This closes the service hatch behind a robot's shoulder, where fitters reach the harness and an earth screw. The hatch slopes at 34°, so dust and oil splashes land on it.

Coordinates lie in the hatch's flat, machined land: u down the slope, v across, zero at the middle.
- Opening: u −34 to 35, v ±38, narrowing to ±26 at its lower end.
- Land: about 99 mm wide, from u −46 to about 48, with its lower corners cut off.
- Threads: six M4, 7 mm deep, at (−38, ±42), (−1, ±43.3) and (40.6, ±25).
- A 1 mm nitrile gasket lies between and should be squeezed to 0.8 mm.

It carries no load beyond a hand leaning on it. It comes off a few times in the robot's life. 1,000 a year.

The land is flat, so a flat plate will do, and there is nothing to bend or cast. I cut it by laser from S235 steel and paint it against the oil.

The thickness comes from the gasket. The two upper screws are 84 mm apart, and between them the plate alone has to press the rubber down. At 2 mm it would be too weak for that. To squeeze nitrile by a fifth takes at least 0.8 MPa, which is 8 N on each millimetre of a strip 10 mm wide. Half the plate, 45 mm of it, backs the upper strip, and would bow 5 × 8 × 84⁴ / (384 × 210,000 × 30) = 0.8 mm. That is four times the 0.2 mm squeeze, so midway the rubber would lie all but loose and oil could creep in. So the plate is 5 mm thick, which cuts the bow to 0.05 mm. That means S235 steel, as DC01 isn't rolled so thick, and M4 × 12 screws, which reach 6.2 mm into the threads.

The outline is 97 mm wide and runs from u −44 to 46, so it stays 1 to 3 mm inside the land's edges and overlaps the opening by roughly 10 mm all round. The lower corners are cut off to follow the land, and every corner is rounded by 5 or 8 mm. The six holes are 4.5 mm. At the tightest place, beside the middle screws, 3 mm of metal is left to the edge.

The model, in build123d:

```python
"""Turret cover."""

import math
from typing import NamedTuple
from build123d import *

REAR = (1, 0, 0)
RIGHT = (0, 1, 0)
PITCH = {3: 0.5, 4: 0.7, 5: 0.8, 6: 1, 8: 1.25, 10: 1, 16: 1}


class Bore(NamedTuple):
    """A stepped, flat-bottomed bore: steps are (diameter, depth), lead is the chamfer at its mouth."""
    points: list
    out: tuple
    steps: list
    lead: float = 0


class Recess(NamedTuple):
    """A flat-bottomed ring groove in a face."""
    points: list
    out: tuple
    inner: float
    outer: float
    depth: float


def paired(points):
    """The points and their mirror images about the first axis."""
    return [*points, *[(p[0], -p[1], *p[2:]) for p in points[::-1] if p[1]]]


HATCH_OUTLINE = paired([(-44, 48.5, 5), (31, 48.5, 8), (46, 33, 8)])
HATCH_SCREWS = paired([(-38, 42), (-1, 43.3), (40.6, 25)])
HATCH_COVER_T = 5  # S235 steel; stiff enough to press the gasket between the upper screws
CUT = Mode.SUBTRACT


def shape(corners):
    """A polygon; a corner (u, v, r) is rounded."""
    points, runs = [Vector(*c[:2]) for c in corners], []
    for k, (corner, p) in enumerate(zip(corners, points)):
        a, b = (points[k - 1] - p).normalized(), (points[(k + 1) % len(points)] - p).normalized()
        if len(corner) < 3:
            runs.append([p])
            continue
        r, half = corner[2], math.acos(a.dot(b)) / 2
        runs.append([p + a * (r / math.tan(half)), p + (a + b).normalized() * (r / math.sin(half) - r), p + b * (r / math.tan(half))])
    return closed(runs)


def closed(runs):
    """A face from single points and three-point arcs, joined by lines."""
    edges = []
    for run, following in zip(runs, runs[1:] + runs[:1]):
        if len(run) == 3:
            edges.append(Edge.make_three_point_arc(*run))
        if (run[-1] - following[0]).length > 1e-6:
            edges.append(Edge.make_line(run[-1], following[0]))
    face = Face(Wire(edges))
    return face if face.normal_at().Z > 0 else closed([run[::-1] for run in runs[::-1]])


def disc(d, centre=(0, 0)):
    return Face(Wire.make_circle(d / 2, Plane((*centre, 0))))


def spun(corners):
    """A half section (r, z) revolved about z."""
    return Solid.revolve(Plane.XZ * shape(corners), 360, Axis.Z)


def seat(at, out, x=None):
    """The place of a piece whose z points along out."""
    return Location(Plane(at, x_dir=x or (REAR if abs(out[0]) < 0.1 else RIGHT), z_dir=out))


def drill_depth(holes):
    return holes.depth + 1.6 * PITCH[holes.d]


def machine(*features):
    """Cuts Holes, Bores and Recesses into the part that is being built."""
    tools = []
    for f in features:
        if isinstance(f, Bore):
            r, tops = f.steps[0][0] / 2, [f.lead] + [depth for _, depth in f.steps]
            section = [(r + f.lead, 0)] * bool(f.lead) + [p for (d, depth), top in zip(f.steps, tops) for p in ((d / 2, -top), (d / 2, -depth))] + [(0, -tops[-1])]
        elif isinstance(f, Recess):
            section = [(f.outer / 2, 0), (f.outer / 2, -f.depth), (f.inner / 2, -f.depth)]
        elif f.kind == "tapped":
            core = (f.d - PITCH[f.d]) / 2
            section = [(f.d / 2, 0), (f.d / 2, -f.depth), (core, -f.depth), (core, -drill_depth(f)), (0, -drill_depth(f) - core * math.tan(math.radians(20)))]
        elif f.kind == "blind":
            section = [(f.d / 2, 0), (f.d / 2, -f.depth), (0, -f.depth - 0.3 * f.d)]
        elif f.kind == "reamed":
            core = f.d / 2 - 0.1
            section = [(f.d / 2, 0), (f.d / 2, -f.depth), (core, -f.depth), (core, -f.depth - 0.6), (0, -f.depth - 0.6 - core * math.tan(math.radians(20)))]
        else:
            section = [(f.d / 2, 0), (f.d / 2, -f.depth), (0, -f.depth)]
        tool = spun([(section[-1][0], 0), *section])
        tools += [tool.moved(seat(p, f.out)) for p in f.points]
    add(tools, mode=CUT)


outline = shape(HATCH_OUTLINE)
thickness = HATCH_COVER_T
cutouts = ()
holes = HATCH_SCREWS
d = 4.5
features = ()

with BuildPart() as sheet:
    with BuildSketch():
        add(outline)
        if cutouts or holes:
            add([*cutouts, *(disc(d, at) for at in holes)], mode=CUT)
    extrude(amount=thickness)
    if features:
        machine(*features)

result = sheet.part
```
